Four upright posts guide the lifting carriage of a mobile robot over a 60 mm stroke. You are designing the post.

Heights are from the milled seat on the floor plate. A steel socket stands on that seat, 37 high, with a bore of 29.92 that must grip the post. Below the seat the plate has a 30.00 hole, 7 deep, which centres the post; nothing may come out underneath. The carriage slides on bronze bushes of 30.1 bore. Lowered, they span 37 to 137.

A washer on the post's top end, held by an M8 x 20 countersunk screw through 5 mm, must stop the carriage after exactly 60 mm.

An off-centre load puts a bending moment of 208 N m on each post. The air is dusty, and the bushes run dry. We build 4,000 a year.

Dry bronze wants a hard, smooth partner, so I start from hardened and ground shafting. It is stocked to h6, 29.987 to 30.000, so the bars are centreless ground down to 29.96, which takes at most 0.02 off the hard skin. That gives 0.14 of play in the bushes, 0.04 of grip in the socket, and a sliding fit in the plate's hole. The moment stresses it to 208,000 / (π x 30³ / 32) = 78 MPa, which is modest for this steel.

The length follows from the stop. The top of the bushes is at 137 when lowered, plus 60 of stroke, so the post ends at 197. Its foot goes 6 into the 7 mm hole and stays 1 short of the underside. That makes 203.

After that only the ends are machined: faced, with 1 mm chamfers that lead into socket and bushes. The top has an M8 thread 18 deep, tapped in the soft core, where the surface hardening does not reach.

CAD program (build123d, mm):

```python
"""Guide post. Its foot stands through the socket, as the pilot in the base plate.

The foot's end lies at z = 0, 6 below the seat. POST_FOOT, SOCKET_TOP and POST_TOP are heights above the ground, where the seat is at 27.
"""

import math
from build123d import *

PITCH = {3: 0.5, 4: 0.7, 5: 0.8, 6: 1.0, 8: 1.25, 10: 1.5}
TAP_DRILL = {3: 2.5, 4: 3.3, 5: 4.2, 6: 5.0, 8: 6.8, 10: 8.5}
DRILL_POINT = 140
STROKE = 60
POST_D = 30
POST_PLAY = 0.04
POST_FOOT = 21
POST_THREAD = 18
SOCKET_TOP = 64
GUIDE_L = 100
POST_TOP = SOCKET_TOP + GUIDE_L + STROKE


def tapped(plane, spots, d, depth):
    """Blind threads below a plane, drilled three pitches deeper."""
    core, drilled = TAP_DRILL[d] / 2, depth + 3 * PITCH[d]
    point = core / math.tan(math.radians(DRILL_POINT / 2))
    with BuildPart() as tool:
        with BuildSketch(Plane.XZ):
            Polygon((0, 0), (0, -drilled - point), (core, -drilled), (core, -depth), (d / 2, -depth), (d / 2, 0), align=None)
        revolve(axis=Axis.Z)
    return [plane.location * Pos(*spot) * tool.part for spot in spots]


def level(z):
    return Plane.XY.offset(z)


UP = (Align.CENTER, Align.CENTER, Align.MIN)

length = POST_TOP - POST_FOOT
with BuildPart() as post:
    Cylinder((POST_D - POST_PLAY) / 2, length, align=UP)
    chamfer(post.edges().filter_by(GeomType.CIRCLE), 1)
    add(tapped(level(length), [(0, 0)], 8, POST_THREAD), mode=Mode.SUBTRACT)

result = post.part
```
